This part shows an instrument's status by glowing evenly in its front, and it also holds the lamp. It fills an upright opening with round ends, 28.3 mm high and 11.3 mm wide, through a wall 3 mm thick. The wall's outer face leans back 9 degrees and bows with a radius of 1,500 mm, and the opening's middle lies 124 mm to the right of the bow's middle, seen from the front; the part should lie flush with it and must not push out forwards. The lamp is a 5 mm LED, 8.6 mm long including a 1 mm flange of 5.8 mm diameter, and it points horizontally at the middle of the opening. There is free room behind the wall. The front is wiped with 70% ethanol, and 1,500 pieces are needed a year.

The part must pass light, fill a shaped hole and hold a lamp. It is a moulding of light-diffusing polycarbonate, which fills the hole and glows. It carries the lamp on a white hood glued to its back, a piece of its own that puts the lamp far enough back to light the whole window.

The front plug is about 27.9 mm high at the face and widens backwards by 1 degree for draft, which leaves about 0.2 mm all round at the face. Its front follows the wall's lean and bow. Behind the wall a flange, 32 x 15 mm and 1.2 mm thick, overlaps the opening by 1.85 mm on each side. It stops the window from coming out forwards and gives faces for glue, to the wall in front and to the hood behind.

A socket on the window itself would be simpler, but the 4 mm or so of plastic in front of the lamp is too little to spread its light. Light that enters polycarbonate through a flat end runs at 39 degrees at most, so over 4.3 mm it fans out by 3.5 mm a side and makes a bright spot about 12 mm across in a window 28 mm high. The lamp's tip therefore stands 35 mm behind the window's back. The lamp is to have a 60-degree beam, which is common in 5 mm LEDs with a diffusing lens. It then gives the window's lower end half the light of its middle, and the upper end, which leans towards the lamp, a little over 60%. The white walls add to that, and the diffusing grade blends it.

The hood is asked of its own designer, in white PC-ABS. It is 28 x 11 mm inside at the flange and narrows backwards by 1 degree for draft. Its walls are 2 mm thick, so its front end lines up with the flange's edge, and that end follows the flange's lean and bow. It is a moulding of its own, because a core could not be drawn out from between window and socket, and epoxy holds it to the flange.

A round socket goes through the hood's back wall, square to the lamp and not to the leaning face, and ends 43 mm behind the window's back. Its bore narrows from 5.24 to 5.12 mm over a length of 5 mm, so the LED enters easily and is centred, and its dome stands free in the hood. The LED's flange rests on the socket's end. The bore is wider than the LED all along and does not grip it, so a drop of epoxy round the flange holds the lamp. The lamp's back comes 48 mm behind the front, in the free room there. Without the hood the window holds no lamp, so the two must be ordered together.

The model, in FreeCAD:

```python
"""Light window, drawn at its place in the instrument: x = 0 is the middle of the front, z = 0 the bench, and y runs backwards."""

import math
import FreeCAD as App
import Part
from FreeCAD import Vector

WALL = 3
WAIST = 160
LEAN, FACE_R = 9, 1500
FACE = App.Placement(Vector(0, -124, WAIST), App.Rotation(Vector(1, 0, 0), -LEAN))
LIGHT_AT = (124, 60)
LIGHT_SIZE = (28, 11)


def behind_face(setback):
    """All that lies behind the leaning, slightly bowed front."""
    side = setback + FACE_R - math.sqrt(FACE_R**2 - 200**2)
    left, right = Vector(-200, side, -220), Vector(200, side, -220)
    bow = Part.Arc(left, Vector(0, setback, -220), right).toShape()
    back = Part.makePolygon([right, Vector(200, 360, -220), Vector(-200, 360, -220), left])
    body = Part.Face(Part.Wire([bow] + back.Edges)).extrude(Vector(0, 0, 500))
    body.Placement = FACE
    return body


def slot(y, gap):
    x, z = LIGHT_AT
    r = LIGHT_SIZE[1] / 2 + gap
    h = (LIGHT_SIZE[0] - LIGHT_SIZE[1]) / 2
    a, b = Vector(x + r, y, z - h), Vector(x + r, y, z + h)
    c, d = Vector(x - r, y, z + h), Vector(x - r, y, z - h)
    return Part.Wire([
        Part.LineSegment(a, b).toShape(),
        Part.Arc(b, Vector(x, y, z + h + r), c).toShape(),
        Part.LineSegment(c, d).toShape(),
        Part.Arc(d, Vector(x, y, z - h - r), a).toShape(),
    ])


def light_hole(gap, taper=0):
    inner_gap = gap - 15 * math.tan(math.radians(taper))
    return Part.makeLoft([slot(-141, gap), slot(-141 + 15, inner_gap)], True, True)


flange = light_hole(2).common(behind_face(WALL))
window = light_hole(-0.15, -1).fuse(flange)
window = window.common(behind_face(0))
window = window.cut(behind_face(WALL + 1.2))  # the lamp's hood is glued to this face

result = window.removeSplitter()
Part.show(result)
```
